- Carries a servo motor's rotor: 87.6 Nm peak, 3,000 rpm. A belt pulls with 1,764 N at station -68; thrust is 588 N either way.
- Stations run rearward from the mounting face.
- Customer's end: 42 h6 from -113 to -3, key 12 x 8 x 90, M16 thread 32 deep.
- Seal for a 45 h11 shaft, lips at 2.5 and 7.3; its cover ends at 9.5.
- Ball bearings: 45 bore from 12 to 31, held both ways; 35 bore from 183 to 200.
- Rotor core: bore 47.94, from 39 to 171, between end rings 4 thick with bore 47.91. A 6 x 6 key, 130 long, aligns its sheets.
- Encoder coupling: bore 8, from 211 to 218, with a set screw.
- Coolant reaches the seal.
- 6,000 a year.

C45 bar suits this: it turns well, and its surface can be induction-hardened where the seal runs. At 3,000 rpm that land moves at 7.1 m/s, so it is hardened and ground.

Diameters fall both ways from one 54 mm collar, so the front bearing slides on from the front and the rotor's parts from the rear. The collar stops the bearing on one side and the first end ring on the other. 

The seal land is 44.9 mm, so the bearing passes over it to its 45.015 mm seat. A circlip groove of 42.5 mm holds the bearing from the front. There the belt's moment is 1,764 x 80 = 141 Nm, and the bending stress 19 MPa, low for C45 even with a sharp groove.

The customer's keyway is open at the tip and 5 mm deep. The M16 thread's countersink also serves as a grinding centre. A small flat on the 8 mm stub takes the coupling's screw.

The model, in OpenSCAD:

```openscad
// Shaft.

$fn = 96;
eps = 0.01;

lead_in = 0.5;
front_bearing = [45, 85, 19];  // 6209, located both ways
front_bearing_at = 12;
rear_bearing = [35, 72, 17];  // 6207, its outer ring slides in the housing
rear_bearing_at = 183;
front_journal = front_bearing[0] + 0.015;  // m5
rear_journal = rear_bearing[0] + 0.015;
front_seat_end = front_bearing_at + front_bearing[2];
rear_seat_end = rear_bearing_at + rear_bearing[2];
clip_groove_d = 42.5;
clip_groove_w = 1.85;
shaft_out = 113;
shaft_d = 42;
shaft_usable = 110;
seal_land_d = 44.9;  // the land is 45 h11 for the seal, hardened and ground; the bearing slides over it
key_w = 12;
key_h = 8;
key_len = 90;
key_depth = 5;
key_back = 4;
keyway_w = key_w - 0.03;  // P9, open at the shaft's end
keyway_len = key_back + key_len;
end_thread_d = 16;
end_thread = 32;
end_hole = 40;
collar_d = 54;
core_seat_d = 48;
rear_shoulder_d = 42;
stub_root_d = 18;
stub_root_len = 9.5;
stub_d = 8;
shaft_end = 217.5;
flat_depth = 0.5;
flat_len = 6;
centre_d = 3;
sheet_t = 0.5;
sheets = 264;
stack_at = 39;
stack = sheet_t * sheets;
stack_end = stack_at + stack;
index_w = 6;  // the key that aligns the core's sheets
index_h = 6;
index_depth = 3.5;
index_len = 130;
index_seat_w = index_w - 0.02;
balance_t = 4;

collar_end = stack_at - balance_t;
core_seat_end = stack_end + balance_t + 1;
stub_at = rear_seat_end + stub_root_len;
end_countersink = 18;
index_at = (stack_at + stack_end) / 2;

function slope(depth, angle) = depth * tan(angle);

// The chamfered start of a diameter d at station z.
function step_up(d, z, edge = lead_in) = [[d / 2 - edge, z], [d / 2, z + edge]];

// The chamfered end of a diameter d at station z.
function step_down(d, z, edge = lead_in) = [[d / 2, z - edge], [d / 2 - edge, z]];

shaft_front = concat(
    step_up(shaft_d, -shaft_out, 1),
    [[shaft_d / 2, shaft_usable - shaft_out]],
    step_up(seal_land_d, shaft_usable - shaft_out),
    [
        [seal_land_d / 2, front_bearing_at - clip_groove_w],
        [clip_groove_d / 2, front_bearing_at - clip_groove_w],
        [clip_groove_d / 2, front_bearing_at],
        [front_journal / 2, front_bearing_at],
        [front_journal / 2, front_seat_end]
    ],
    step_up(collar_d, front_seat_end),
    [[collar_d / 2, collar_end]]
);

shaft_rear = concat(
    [[core_seat_d / 2, collar_end]],
    step_down(core_seat_d, core_seat_end, 1),
    [[rear_shoulder_d / 2, core_seat_end]],
    step_down(rear_shoulder_d, rear_bearing_at),
    [[rear_journal / 2, rear_bearing_at]],
    step_down(rear_journal, rear_seat_end, 1),
    [[stub_root_d / 2, rear_seat_end]],
    step_down(stub_root_d, stub_at),
    [[stub_d / 2, stub_at]],
    step_down(stub_d, shaft_end)
);

module turned_shaft() {
    rotate_extrude()
        polygon(concat([[0, -shaft_out]], shaft_front, shaft_rear, [[0, shaft_end]]));
}

module end_bore() {
    core = (end_thread_d - 2) / 2;
    rotate_extrude()
        polygon([
            [0, -shaft_out - eps],
            [end_countersink / 2, -shaft_out - eps],
            [end_countersink / 2, -shaft_out],
            [end_thread_d / 2, 1.73 - shaft_out],
            [end_thread_d / 2, end_thread - shaft_out],
            [core, end_thread - shaft_out],
            [core, end_hole - shaft_out],
            [0, end_hole + slope(core, 20) - shaft_out]
        ]);
}

module centre_hole() {
    rotate_extrude()
        polygon([
            [0, shaft_end - slope(centre_d / 2, 60)],
            [centre_d / 2, shaft_end],
            [centre_d / 2, shaft_end + eps],
            [0, shaft_end + eps]
        ]);
}

// A round-ended slot along the shaft, centred at station z, from its floor at y = floor_y outwards.
module key_seat(z, length, width, floor_y, height) {
    rotate([0, -90, -90])
        translate([z, 0, floor_y])
            linear_extrude(height)
                hull()
                    for (side = [-1, 1])
                        translate([side * (length - width) / 2, 0])
                            circle(d = width);
}

difference() {
    turned_shaft();
    end_bore();
    centre_hole();
    key_seat(-shaft_out, 2 * keyway_len, keyway_w, shaft_d / 2 - key_depth, key_h);
    key_seat(index_at, index_len, index_seat_w, core_seat_d / 2 - index_depth, index_h);
    translate([-stub_d / 2, stub_d / 2 - flat_depth, shaft_end - flat_len])
        cube([stub_d, stub_d, flat_len + eps]);
}
```
